A stepper motor has eight of these, 160,000 a year, each wound in place on an insulated pole.

Take the pole along x, with x = 0 on the motor's axis and z = 0 at the stack's rear face. The stack is 58 mm long and has a 1.5 mm cap on each end with 1 mm rounded edges. Over its insulation the pole is 13.2 mm wide. Wire may lie from x = 29.1 to 36.9. The next poles stand at 45° and carry the same coil, and the winding needle must still pass between them.

The field needs 120 ampere-turns at 5 A. Each coil may lose 2.4 W cold. In service it can reach 130 °C.

Both ends must finish upright at the rear, at x = 37.7, y = 7.1 and -10.4. Each stands in a slit, 1.1 mm wide at its foot, in the insulator's rim, which is 1.3 mm thick from x = 37.15 and reaches z = 8.5. The slit's floor slopes up and outward at 45° from z = 0.4 at the rim's inner face. Above the rim the ends pass through a board whose upper face is at z = 10.1, and are soldered.

120 ampere-turns at 5 A means 24 turns. With 1 mm copper wire and 0.05 mm of enamel, the pitch is 1.1 mm. Seven columns take 7.7 mm of the 7.8 mm available, so the turns lie in four layers.

A mean turn is about 0.16 m, which makes 3.8 m of wire. Its resistance is 0.0172 × 3.8 / 0.785 = 0.083 ohm, and 5 A loses 2.1 W. Wire of 0.9 mm would lose about 2.6 W, over the limit.

The wire moves on one column at each rear end turn and climbs a layer at a front one, so the layers stay close. About 2.8 mm stays open between neighbouring coils for the needle.

The first bends follow the cap's 1 mm edge, and each layer adds 1.1 mm to the radius. Both ends slope out to x = 37.7 and rise to z = 11.1, 1 mm above the board for soldering. The enamel solders without stripping.

The part in FreeCAD (millimetres):

```python
"""Coil."""

import math
import FreeCAD as App
import Part
from FreeCAD import Vector

STACK_L = 58
POLE_W = 10.4
SHOE, YOKE = 27.7, 38.3  # from the middle to the back of a pole shoe and to the bottom of a slot
LINER = 1.4
CAP_H = 1.5
CAP_R = 1
WIRE_D, ENAMEL, TURNS, COLUMNS = 1, 0.05, 24, 7  # close wound in four layers; the enamel is a coat, and solders without stripping
WIRE_SLIT_R, WIRE_SLIT_Z, WIRE_END = 37.7, 0.4, 11.1  # both ends of a coil are drawn into slits of the rear rim, which hold them upright
CAP_W = POLE_W + 2 * LINER
WIRE_PITCH = WIRE_D + 2 * ENAMEL


def coil_corners():
    """The wire round the pole that points along x, as corners (point, bend radius); z = 0 is the rear end of the stack.

    It comes in from its slit in the rim, moves on one column at each rear end turn, and climbs a layer at a front one.
    """
    u = lambda column: (YOKE + SHOE) / 2 + ((COLUMNS - 1) / 2 - column) * WIRE_PITCH
    v = lambda layer: (CAP_W + WIRE_D) / 2 + layer * WIRE_PITCH
    h = lambda layer: CAP_H + WIRE_PITCH / 2 + layer * WIRE_PITCH
    r = lambda layer: CAP_R + WIRE_PITCH / 2 + layer * WIRE_PITCH
    end = lambda x, y: [((x, y, WIRE_SLIT_Z), r(0)), ((WIRE_SLIT_R, y, WIRE_SLIT_Z + WIRE_SLIT_R - x), r(0)), ((WIRE_SLIT_R, y, WIRE_END), 0)]
    corners, column, layer, way = end(u(0), v(0))[::-1], 0, 0, 1
    for turn in range(TURNS):
        climb = column == (COLUMNS - 1 if way > 0 else 0)
        corners += [((u(column), y, -STACK_L - h(layer)), r(layer)) for y in (v(layer), -v(layer + climb))]
        layer, way = layer + climb, -way if climb else way
        if turn < TURNS - 1:
            corners += [((u(column), -v(layer), h(layer)), r(layer)), ((u(column + way), v(layer), h(layer)), r(layer))]
            column += way
    return corners + end(u(column), -v(layer))


corners = [(Vector(*p), r) for p, r in coil_corners()]
wire = []
last = corners[0][0]
for (before, _), (corner, r), (after, _) in zip(corners, corners[1:], corners[2:]):
    back, on = (before - corner).normalize(), (after - corner).normalize()
    half = back.getAngle(on) / 2
    start, stop = (corner + leg * (r / math.tan(half)) for leg in (back, on))
    wire.append(Part.LineSegment(last, start).toShape())
    wire.append(Part.Arc(start, corner + (back + on).normalize() * (r / math.sin(half) - r), stop).toShape())
    last = stop
wire.append(Part.LineSegment(last, corners[-1][0]).toShape())

profile = Part.Wire(Part.makeCircle(WIRE_D / 2, corners[0][0]))
coil = Part.Wire(wire).makePipeShell([profile], True, False)

result = coil
Part.show(result)
```
